- One of four that hold a 2.9 kg screw feeder down on its base plate, two on each side. The machine round it starts and stops all day.
- Datum: the corner between the feeder's upright side and the base plate.
- Feeder: M4 thread in its side, 16 up.
- Base plate: M4 thread, 12 out from the side.
- Room: the plate has a raised rim 21 out from the side.
- Above: on each side a sliding table carries a fixture past, its edge 13 out from the side and 60 up. With the table at its front stop, the fixture is clear of both angles on that side.
- Both screws must be reachable with a key when the feeder is swapped.
- 1,200 a year.

The feeder rests on its own feet, so this part only keeps it from walking or tipping. An angle of 1.5 mm stainless sheet, laser-cut and folded once, is enough and needs no paint.

It is 24 mm wide and 24 high. The foot reaches 19 mm out, 2 short of the rim. Both holes are 5.2 for M4, which gives 0.6 mm all round. That takes up the scatter of the bend and of the feeder's height on its feet, so neither screw pulls the angle out of square.

The screw in the side stands out less than 4 mm from the feeder, so a key goes straight down to the one in the foot, 12 out. For that the machine is switched off and both tables are pushed to their front stops: the 2.5 mm key reaches 13.4 out, and a fixture that stands over the screw begins at 13.

The model, in OpenSCAD:

```openscad
// Presenter cleat.

$fn = 96;

SHEET_CLEARANCE = 5.2;  // M4 in folded sheet, to take up the bends' scatter
SHEET = 1.5;
CLEAT_W = 24;
CLEAT_H = 24;
CLEAT_FOOT = 19;
CLEAT_SCREW = [12, 16];
eps = 0.01;

// Points of an arc about c, from angle a to angle b.
function arc(c, r, a, b, n = $fn / 4) =
    [for (i = [0 : n]) let (w = a + (b - a) * i / n) c + r * [cos(w), sin(w)]];

// The section of the bent sheet, with its foot along x and its side along y.
module folded(foot, height, t = SHEET) {
    centre = [2 * t, 2 * t];
    polygon(concat(
        [[foot, 0]],
        arc(centre, 2 * t, 270, 180),
        [[0, height], [t, height]],
        arc(centre, t, 180, 270),
        [[foot, t]]
    ));
}

// A clearance hole up through a sheet that lies on z = 0.
module roomy() {
    translate([0, 0, -eps])
        cylinder(d = SHEET_CLEARANCE, h = SHEET + 2 * eps);
}

module presenter_cleat() {
    difference() {
        rotate([90, 0, 0])
            linear_extrude(height = CLEAT_W, center = true)
                folded(CLEAT_FOOT, CLEAT_H);

        // foot hole
        translate([CLEAT_SCREW[0], 0, 0])
            roomy();

        // side hole
        translate([0, 0, CLEAT_SCREW[1]])
            rotate([0, 90, 0])
                roomy();
    }
}

presenter_cleat();
```
